Totes and fingers must be kept off the belt drive beside a robot's deck, 400 guards a year. Datum: the drive shaft's height, the carriage's middle, and the front face of the belt's plastic bed. The bed is held by M5 screws at x = 0 and ±178 mm, 22 mm up. Behind the face run the belt, whose lower run reaches 39 mm down, and a sliding rack up to 58 mm. Moving arm parts pass from 61 mm up. A 15 mm shaft at x = -245 mm and a 13 mm screw head at x = +245 mm stick out through the guard's plane. Cables lie below the belt, from 45 mm down, and must not touch it. Cross beams at x = ±297 mm, 20 mm wide, have their tops 12 mm up. The guard has to lift out upward with the shaft in place, once the arms above it and the deck, whose edge lies 12 mm in front of the bed's face, are off.

It carries no load, so 2 mm aluminium 5052, laser-cut and folded, is stiff enough and light on the lift. The face is 564 mm wide and reaches from 44 mm below the shaft to 58 mm above, level with the rack's top and 3 mm under the moving parts.

Closed holes would trap it on the shaft. Two 18 mm slots, open at the bottom, clear the shaft and the screw head and let the guard lift out. Between them the lower edge folds back into a 25 mm foot, which lies about 3 mm under the belt and keeps the cables down. Short returns at both ends close the corners just above the cross beams. The guard can't go straight up, as its foot would catch the belt: it is first drawn 30 mm off the bed, toward the deck's middle, and then lifted.

Alone, the slots wouldn't keep fingers off. Below the shaft and the screw head each is open, 18 mm wide and over 36 mm high, with a pulley 2 mm behind it. So each gets a cover plate on the front, of the same 2 mm sheet, 40 mm wide and reaching from 44 to 10 mm below the shaft's height. That leaves 2.5 mm under the shaft and 3.5 mm under the screw head, too little for a finger. Two M3 x 4 button-head screws, 14 mm either side of the slot's middle and 27 mm below the shaft's height, pass 3.4 mm holes in the plate. They hold it in threads tapped in the guard and end flush with its back; 6 mm screws would touch the pulley. Plate and heads stand less than 6 mm in front of the bed's face, well clear of the deck. The plates go on after the guard and come off before it. They are pieces of their own, two to a guard, and are asked of the carriage's designer.

The guard shares the bed's three screws, so only the cover plates need fixings of their own. Edges are brushed, as hands and totes pass close.

The model, in CadQuery:

```python
"""Belt guard. Covers belt, pulleys and rack toward the tote, and is notched from below for the shaft. Its foot lies between the belt's lower run and the looms. A plate screwed to its front closes each notch below the shaft.

y = 0 is the front face of the belt's bed. z is measured from the floor with the carriage down, so the drive shaft lies at z = 298.
"""

import cadquery as cq

CLEAR = {3: 3.4, 4: 4.5, 5: 5.5, 6: 6.6, 8: 9, 10: 11}  # ISO 273 clearance holes
CARRIAGE_Z0 = 240
PAN_T = 2
TIP_Y = 220
TIP_T = 5
SLIDE_T = 22
MIDDLE_T = 8
MIDDLE_Y = TIP_Y + TIP_T + SLIDE_T
FIXED_Y = MIDDLE_Y + MIDDLE_T + SLIDE_T
CROSS_X = 297
CROSS_W = 20
CROSS_H = 48
CROSS_Z = 286
DECK_Z = CROSS_Z + CROSS_H / 2
ARM_PULLEY_X = 245
ARM_PULLEY_Z = 298
RACK_TOP = 356
BED_T = 20
BED_POST = 30
BED_SCREWS = [(x, 320) for x in (-178, 0, 178)]
COVER_SCREWS = [(x + u, ARM_PULLEY_Z - 27) for x in (-ARM_PULLEY_X, ARM_PULLEY_X) for u in (-14, 14)]  # two for each notch's cover plate
BED_Y = FIXED_Y - BED_POST - BED_T
GUARD_Z0, GUARD_FOOT = CARRIAGE_Z0 + 14, 23

t, end, low, deep, notch = PAN_T, CROSS_X - CROSS_W / 2 - 1, GUARD_Z0, FIXED_Y - BED_Y - 2, 18
foot = ARM_PULLEY_X - notch / 2

# strap with its ends bent back, inside radius t
strap = (
    cq.Workplane("XY", origin=(0, 0, DECK_Z + 2))
    .moveTo(end, deep)
    .lineTo(end, t)
    .tangentArcPoint((end - t, 0), relative=False)
    .lineTo(-end + t, 0)
    .tangentArcPoint((-end, t), relative=False)
    .lineTo(-end, deep)
    .lineTo(-end - t, deep)
    .lineTo(-end - t, t)
    .tangentArcPoint((-end + t, -t), relative=False)
    .lineTo(end - t, -t)
    .tangentArcPoint((end + t, t), relative=False)
    .lineTo(end + t, deep)
    .close()
    .extrude(20)
)

# front plate, notched for the shaft and cut away where the foot bends
plate = (
    cq.Workplane("XZ")
    .moveTo(0, (low + RACK_TOP) / 2)
    .rect(2 * (end - 4), RACK_TOP - low)
    .extrude(t)
    .edges("|Y")
    .fillet(3)
    .copyWorkplane(cq.Workplane("XZ"))
    .pushPoints([(-ARM_PULLEY_X, low), (ARM_PULLEY_X, low)])
    .slot2D(2 * (ARM_PULLEY_Z - low) + notch, notch, 90)
    .cutThruAll()
    .copyWorkplane(cq.Workplane("XZ"))
    .moveTo(0, low + t)
    .rect(2 * foot, 2 * t)
    .cutThruAll()
)

# foot, bent to the inside radius t
flange = (
    cq.Workplane("YZ")
    .moveTo(-t, low + 10)
    .lineTo(-t, low + 2 * t)
    .tangentArcPoint((t, low), relative=False)
    .lineTo(GUARD_FOOT, low)
    .lineTo(GUARD_FOOT, low + t)
    .lineTo(t, low + t)
    .tangentArcPoint((0, low + 2 * t), relative=False)
    .lineTo(0, low + 10)
    .close()
    .extrude(foot, both=True)
)

result = (
    plate.union(strap)
    .union(flange)
    .copyWorkplane(cq.Workplane("XZ"))
    .pushPoints(BED_SCREWS)
    .circle(CLEAR[5] / 2)
    .cutThruAll()
    .copyWorkplane(cq.Workplane("XZ"))
    .pushPoints(COVER_SCREWS)
    .circle(2.5 / 2)  # core holes, tapped M3
    .cutThruAll()
)
```
